A spacer drum is wanted between the tachometer end of a servo motor and the adapter that carries its encoder. It keeps their faces 31.5 mm apart, because a shaft coupling 25 mm in diameter and signal leads need that room. Datum is the front face. There the motor offers a recess 112 mm in diameter and 7 mm deep; at 31.5 mm the adapter enters with a 112 mm spigot 6.8 mm long. Four M5 screws run through from the adapter to the motor, on the diagonals at 49.5 mm radius, with copper sealing rings under their heads. The drum carries about 1 kg of encoder parts, stands in coolant spray (IP65), and is taken off for service. It may not pass the motor's 140 mm square. We build 2,000 a year.

The load is small; what counts is that both ends are coaxial, square and tight. I choose an A356 gravity die casting, turned at both ends, with the outside left as cast and painted.

The front spigot is 111.94 mm in diameter and carries a 2 mm O-ring in a groove 1.6 mm deep. About 4 mm of metal remains under the groove, since the inside is about 101 mm across. The rear recess is 7 mm deep, so the adapter's 6.8 mm spigot never touches its floor. Its 20° mouth squeezes the adapter's O-ring gradually.

Four bosses along the inside guide the M5 screws through 5.5 mm holes. They lie within the sealed space, so the outer wall has no holes.

A greased O-ring holds a joint firmly. Two notches at the front edge, about 7 mm wide and 1.2 mm deep, take a screwdriver. They reach 2.4 mm inward and stop 2.9 mm short of the spigot.

CAD program (FreeCAD, mm):

```python
"""Feedback housing."""

import math
import FreeCAD as App
import Part
from FreeCAD import Vector

DRAFT = 1.5  # degrees, gravity die castings
STOCK = 1  # on their machined faces
LEAD_IN = 0.5
SPIGOT_PLAY = 0.06  # on the diameter, taken off the spigot
GROOVE_DEEP = 1.6
GROOVE_WIDE = 2.7
RAMP, RAMP_LONG = 0.8, 2.2  # the 20 degree mouth of a bore that takes an O-ring
PRY_ANGLES, PRY_NOTCH, PRY_REACH, PRY_DEEP = (45, 255), 8, 2.4, 1.2  # notches for a screwdriver, in the front edge
CLEAR = {2.5: 2.7, 3: 3.4, 4: 4.5, 5: 5.5, 6: 6.6}  # clearance holes
FLANGE = 140
DRUM_SEAT, DRUM_SEAT_DEEP = 112, 7
LONG_SCREW = 5
LONG_SCREW_RADIUS = 49.5
BOSS = 5
DRUM_LONG = 31.5
DRUM_FRONT, DRUM_REAR, DRUM_BAND = 61.3, 60.7, 60.1
DRUM_INNER, DRUM_SPIGOT = 51, 6.8

ORIGIN, AXIS = Vector(0, 0, 0), Vector(0, 0, 1)


def polar(radius, angle):
    return radius * math.cos(math.radians(angle)), radius * math.sin(math.radians(angle))


def circle_of(radius, angles):
    return [polar(radius, angle) for angle in angles]


def lean(depth, angle=DRAFT):
    return depth * math.tan(math.radians(angle))


DIAGONALS = (45, 135, 225, 315)
LONG_SCREW_PLACES = circle_of(LONG_SCREW_RADIUS, DIAGONALS)


def outline(points):
    """A polygon in the XZ plane."""
    corners = [Vector(x, 0, z) for x, z in points]
    return Part.Face(Part.makePolygon(corners + corners[:1]))


def spigot(bore, shoulder, tip, groove_from_tip=2.5):
    """Turned outline of a spigot with its O-ring groove, from the shoulder to the tip."""
    radius, root, way = (bore - SPIGOT_PLAY) / 2, bore / 2 - GROOVE_DEEP, math.copysign(1, tip - shoulder)
    far = tip - way * groove_from_tip
    near = far - way * GROOVE_WIDE
    return [(radius, shoulder), (radius, near), (root, near), (root, far), (radius, far), (radius, tip - way * LEAD_IN), (radius - LEAD_IN, tip)]


def pry_places(radius):
    return circle_of(radius - PRY_REACH + PRY_NOTCH / 2, PRY_ANGLES)


def drum_seat(end):
    """The recess that takes the next spigot, from its mouth to its floor."""
    return [(DRUM_SEAT / 2 + RAMP, end), (DRUM_SEAT / 2, end - RAMP_LONG), (DRUM_SEAT / 2, end - DRUM_SEAT_DEEP), (LONG_SCREW_RADIUS - BOSS - 2, end - DRUM_SEAT_DEEP)]


def broken_edge(radius, end):
    """The chamfer at the rear end of a drum that is left as cast, run out into the air."""
    return [(radius - LEAD_IN, end), (radius + 4, end - LEAD_IN - 4), (FLANGE / 2, end - LEAD_IN - 4)]


def boss(wall, foot, top):
    """A drafted boss for a long screw, along the inside of a drum."""
    wide = BOSS + lean(top - foot, 1)
    nose = Part.makeCone(wide, BOSS, top - foot, ORIGIN, AXIS, 180)
    nose.rotate(ORIGIN, AXIS, 90)
    nose.translate(Vector(LONG_SCREW_RADIUS, 0, foot))
    section = [Vector(LONG_SCREW_RADIUS, y, z) for y, z in ((-wide, foot), (wide, foot), (BOSS, top), (-BOSS, top))]
    web = Part.Face(Part.makePolygon(section + section[:1])).extrude(Vector(wall - LONG_SCREW_RADIUS, 0, 0))
    return nose.fuse(web).removeSplitter()


DRUM_SPIGOT_TURNED = spigot(DRUM_SEAT, 0, -DRUM_SPIGOT, 2)
DRUM_BAND_AT = DRUM_LONG - DRUM_SEAT_DEEP


def drum_casting():
    """The die parts at the front shoulder."""
    tip, end, floor = -DRUM_SPIGOT - STOCK, DRUM_LONG + STOCK, DRUM_BAND_AT + STOCK
    casting = outline([(DRUM_INNER - lean(33), tip), (DRUM_SEAT / 2 + STOCK, tip), (DRUM_SEAT / 2 + STOCK + lean(7), -STOCK), (DRUM_FRONT, -STOCK), (DRUM_REAR, DRUM_BAND_AT - 0.5),
                       (DRUM_BAND + lean(7), DRUM_BAND_AT), (DRUM_BAND, end), (DRUM_SEAT / 2 - STOCK, end), (DRUM_SEAT / 2 - STOCK - lean(7), floor), (DRUM_INNER, floor)]).revolve(ORIGIN, AXIS, 360)
    one = boss(DRUM_INNER + 3, tip, floor)
    return casting.multiFuse([one.rotated(ORIGIN, AXIS, angle) for angle in DIAGONALS]).removeSplitter()


inside = drum_seat(DRUM_LONG)[-1][0]
turned = outline([(FLANGE / 2, 0), *DRUM_SPIGOT_TURNED, (inside, -DRUM_SPIGOT), *drum_seat(DRUM_LONG)[::-1], *broken_edge(DRUM_BAND, DRUM_LONG)]).revolve(ORIGIN, AXIS, 360)
drum = drum_casting().common(turned)
for x, y in LONG_SCREW_PLACES:
    drum = drum.cut(Part.makeCylinder(CLEAR[LONG_SCREW] / 2, DRUM_LONG + DRUM_SPIGOT + 2, Vector(x, y, -DRUM_SPIGOT - 1)))
for x, y in pry_places(DRUM_FRONT):
    drum = drum.cut(Part.makeCylinder(PRY_NOTCH / 2, 2 * PRY_DEEP, Vector(x, y, -PRY_DEEP)))

result = drum.removeSplitter()
Part.show(result)
```
